Two of these form the flanks of a hollow closed frame, 143 mm wide outside, in which a person sits at a computer. Take the middle of the underside of the top mounting plate as datum; that plate is 12.7 mm thick, 180 mm long, and everything hangs from it. Toward each flank it has four 20 mm tabs, 25 and 70 mm ahead of and behind its middle. A 6.35 mm seat plate has its underside 1,278 mm below the datum and runs from 40 to 320 mm behind it, with slots 20.3 mm long over each flank, centred 160 and 290 mm behind. A desk bracket takes three M6 screws 998 mm below and 725, 820 and 915 mm ahead. Skins of 1.9 mm sheet close the frame's inner and outer edges. Between the flanks stand eight 3.04 mm gussets, a 12.7 mm lamp shelf, two 7.94 mm pads for lashing rings and a 6.35 mm pad for the screen's bracket, each with a 20 mm tab at either end. The floor is 1,702 mm below, and 100 mm must stay free above it. The seat's test load is 2,450 N, 110 mm behind the datum, shared by both flanks. Indoors; 32 a year.

The frame needs little depth at the front upright and a lot behind the seat, where the load hangs off one side. A flat ring cut from sheet takes any depth for the same price, so the side is laser-cut S235, 2.28 mm thick: 77 mm deep in front, about 280 mm behind the seat.

It also serves as the welding fixture. Notches 20.3 mm long along both edges take the skins' 20 mm tabs, and slots take the cross plates. Two tabs rise 5.35 mm into the seat plate.

At the top a horn stands 33 mm above the edge, with four slots for the mounting plate. One side carries 1,225 N and 135 N m there; the outermost 20 x 2.28 mm joint sees about 25 MPa.

Three 8.7 mm holes take pressed M6 nuts for the desk bracket. The open edges are broken by 0.3 mm.

The model, in build123d:

```python
"""Loop side: one flank of the frame, here called the loop; the neck is its top mounting plate.

x runs through the sheet from its middle, y to the rear, z up. The brief's datum lies at y = 90, z = 1532.3, and 70.36 to the side.
"""

from build123d import *

SKIN = 1.9
SIDE = 2.28
BRACKET = 3.04
HEAVY = 6.35
THICK = 7.94
BLOCK = 12.7
BEND_R = 3
EDGE_BREAK = 0.3  # on the open edges of what is too large or too thin to tumble, dressed by hand before the coat; broken=0 gives such a piece as the laser leaves it
FLOOR_Z = -566  # the room's floor, with the frame raised 390 above the working height that the brief gives
HUB_Y = 90
HUB_Z = FLOOR_Z + 2208
CASE_Z = (-103, 135)
LOOP_Z, LOOP_W, LOOP_H = FLOOR_Z + 560, 143, 1520
DESK_Z, SEAT_Z, SLAB_T = FLOOR_Z + 1160, FLOOR_Z + 865, 44
DESK_LEDGE, SEAT_LEDGE = DESK_Z - SLAB_T - LOOP_Z, SEAT_Z - SLAB_T - HEAVY - LOOP_Z
TIGHT = BEND_R + SKIN
OUTER = [(-15, LOOP_H, 0), (-701, 1132, 80), (-905, 710, 80), (-905, 450, 40), (315, 0, 60), (730, 258, 40), (640, 1320, 150), (480, LOOP_H, 30)]
INNER = [(-70, 1382, 20), (505, 1312, 90), (445, SEAT_LEDGE, BEND_R), (215, SEAT_LEDGE, TIGHT), (165, 208, BEND_R), (10, 208, BEND_R),
         (-548, 402, BEND_R), (-600, DESK_LEDGE, TIGHT), (-828, DESK_LEDGE, BEND_R), (-828, 710, 50), (-628, 1065, 50)]
TAB_L, TAB_PLAY = 20, 0.3
OUTER_TABS = {0: (50, 360, 700), 1: (70, 390), 2: (110,), 3: (100, 660, 1000, 1220), 4: (80, 410), 5: (55, 200, 550, 960), 6: (100, 205), 7: (60, 270)}
INNER_TABS = {0: (160, 440), 1: (160, 250, 620, 1000), 2: (130,), 4: (91,), 5: (80, 510), 6: (80,), 7: (60,), 8: (40, 100), 9: (40, 375), 10: (100, 540)}
NECK_L, NECK_TABS, NECK_Z, HORN_H = 180, (-70, -25, 25, 70), HUB_Z + CASE_Z[0] - BLOCK, 33
GUSSET_H = 54
GUSSET_AT = [(0, 150), (0, 560), (2, 190), (3, 330), (3, 900), (5, 130), (5, 900), (6, 200)]
RING_AT = [(2, 216), (3, 545)]
LAMP_Y = 117
LAMP_Z = FLOOR_Z + 570
LAMP_L = 86
LAMP_RING_T = 8
SHELF_Z = LAMP_Z + LAMP_RING_T + LAMP_L
SEAT_TABS = (250, 380)
SUPPORT_Y = -730
SUPPORT_BOLTS = (-95, 0, 95)
SUPPORT_BOLT_Z = -22
FORK_AT = (9, 265)
SUB = Mode.SUBTRACT
X = Vector(1, 0, 0)


def rounded(points):
    """A sketch through corners (u, v) or (u, v, radius)."""
    with BuildSketch() as sketch:
        Polygon(*[p[:2] for p in points], align=None)
        for u, v, *radius in points:
            if any(radius):
                fillet(sketch.vertices().sort_by_distance((u, v, 0))[0], radius[0])
    return sketch.sketch


def along(outline, edge, distance):
    """The point so far along an edge of one of the loop's outlines; a negative distance counts back from its end."""
    a, b = (Vector(outline[(edge + k) % len(outline)][:2]) for k in (0, 1))
    p = (a if distance >= 0 else b) + (b - a).normalized() * distance
    return p.X, p.Y, 0


def on_skin(outline, edge, distance):
    """A place on the loop's skin: z points out of it, y back along the edge."""
    (y0, z0, _), (y1, z1, _) = along(outline, edge, distance), along(outline, edge, distance + 1)
    return Plane((0, y0, z0), X, (0, z1 - z0, y0 - y1)).location


def facing(point, way, x_dir=None):
    return Plane(origin=point, x_dir=x_dir, z_dir=way).location


def holes(places, diameter, depth=30):
    """Holes through a wall, along each place's z."""
    with Locations(*places):
        Cylinder(diameter / 2, depth, mode=SUB)


def tab_places(outline):
    """Each tab of the skins on an outline, as (edge, distance); those over the pads among them."""
    listed, pads = (OUTER_TABS, RING_AT) if outline is OUTER else (INNER_TABS, [FORK_AT])
    return [(edge, distance) for edge, distances in listed.items() for distance in distances] + pads


def gusset_place(edge, distance):
    return on_skin(OUTER, edge, distance) * Pos(0, 0, -SKIN - GUSSET_H / 2) * Rot(90, 0, 0)


CLINCH = {3: (6.3, 4.2, 1.5), 4: (7.9, 5.4, 2), 6: (11, 8.7, 4)}  # body, shank, height
broken = EDGE_BREAK

notches = [(on_skin(outline, *at), SKIN) for outline in (OUTER, INNER) for at in tab_places(outline)]
notches += [(on_skin(OUTER, *at), SKIN + THICK) for at in RING_AT] + [(on_skin(INNER, *FORK_AT), SKIN + HEAVY)]
slots = [(gusset_place(*at), BRACKET) for at in GUSSET_AT] + [(Pos(0, LAMP_Y, SHELF_Z - LOOP_Z), BLOCK)]
slots += [(Pos(0, HUB_Y + y, NECK_Z - LOOP_Z), BLOCK) for y in NECK_TABS]
with BuildPart() as part:
    with BuildSketch(Plane.YZ):
        add(rounded(OUTER))
        add(rounded(INNER), mode=SUB)
        with Locations((HUB_Y, LOOP_H)):
            RectangleRounded(NECK_L, 2 * HORN_H, 6)  # the horn that hangs on the neck's tabs
        with Locations(*[(y, SEAT_LEDGE) for y in SEAT_TABS]):
            Rectangle(TAB_L, 2 * (HEAVY - 1))
    extrude(amount=SIDE / 2, both=True)
    if broken:
        chamfer(part.faces().filter_by(Axis.X).edges(), broken)
    holes([facing((0, SUPPORT_Y + y, DESK_LEDGE + SUPPORT_BOLT_Z), X) for y in SUPPORT_BOLTS], CLINCH[6][1])
    for place, depth in notches:
        with Locations(place):
            Box(LOOP_W, TAB_L + TAB_PLAY, 2 * depth, mode=SUB)
    for place, thickness in slots:
        with Locations(place * Pos(0, 0, thickness / 2)):
            Box(LOOP_W, TAB_L + TAB_PLAY, thickness + TAB_PLAY, mode=SUB)

result = part.part
```
